Two sloping arms carry the front wheels of a small tracked robot kit, and this piece ties them together at their tips. It is screwed to the flat ends of two brackets, one inside each arm. Taking the robot's centreline as datum, each bracket end spans 43 to 63 mm and has M4 holes at 53 mm, 9 mm above and below its middle; the moving tracks begin at 66.5 mm. The builder pulls the piece forward by its middle with 10 N to tension the tracks. When the motors stall in reverse, each front wheel pushes back with 25 N, 20 mm outside the middle of its arm's thickness, and twists the brackets. Spare M4 holes on a 9 mm grid are wanted for the user's own parts. 3,000 are needed a year.

A strip 125.6 mm long ends at 62.8 mm, so it covers the bracket ends almost fully and stays 3.7 mm clear of the tracks. It is moulded in ABS, 27 mm wide and 3.5 mm thick.

Ten columns of three holes fill the middle on the 9 mm grid. The grid would put no column at 53 mm, so the end columns leave it and stand exactly over the bracket holes.

If the beam took the whole twist, 25 × 20 = 500 N mm on the 28 mm³ left at a row of holes would give 18 MPa. The builder's pull gives less: 5 N × 48.5 mm at the nearest column is 243 N mm, or 9 MPa. Both stay well below ABS's yield of about 40 MPa. Draft runs both ways from the middle plane, so either face can lie against the brackets.

The model, in build123d:

```python
"""Nose beam."""

from build123d import *

GRID = 9
HOLE = 4.2
HOLE_CHAMFER = 0.3
STRIP_W = 3 * GRID
STRIP_T = 3.5
STRIP_R = 3
STRIP_SHORT = 0.4  # a strip is this much shorter than its holes' pitches
EDGE_R = 0.5
DRAFT = 1
BEAM_HOLES = 14
BRACKET_T = 20
RAIL_IN = BEAM_HOLES * GRID / 2
BRACKET_X = RAIL_IN - BRACKET_T / 2


def strip_blank(holes, thickness, longer=0):
    """A strip along x, drafted both ways from its middle plane. longer: at its +x end."""
    with BuildPart() as blank:
        with BuildSketch():
            with Locations((longer / 2, 0)):
                RectangleRounded(holes * GRID - STRIP_SHORT + longer, STRIP_W, STRIP_R)
        extrude(amount=thickness / 2, taper=DRAFT)
        fillet(blank.edges().group_by(Axis.Z)[-1], EDGE_R)
        mirror(about=Plane.XY)
    return blank.part


def mouths(part, diameter):
    """The edges of all round holes of that size."""
    return part.edges().filter_by(GeomType.CIRCLE).filter_by(lambda edge: edge.is_closed and abs(2 * edge.radius - diameter) < 0.01)


with BuildPart() as beam:
    add(strip_blank(BEAM_HOLES, STRIP_T))
    with BuildSketch():
        with GridLocations(GRID, GRID, BEAM_HOLES - 4, 3):
            Circle(HOLE / 2)
        with GridLocations(2 * BRACKET_X, GRID, 2, 3):  # over the brackets' webs
            Circle(HOLE / 2)
    extrude(amount=STRIP_T, both=True, mode=Mode.SUBTRACT)
    chamfer(mouths(beam, HOLE), HOLE_CHAMFER)

result = beam.part
```
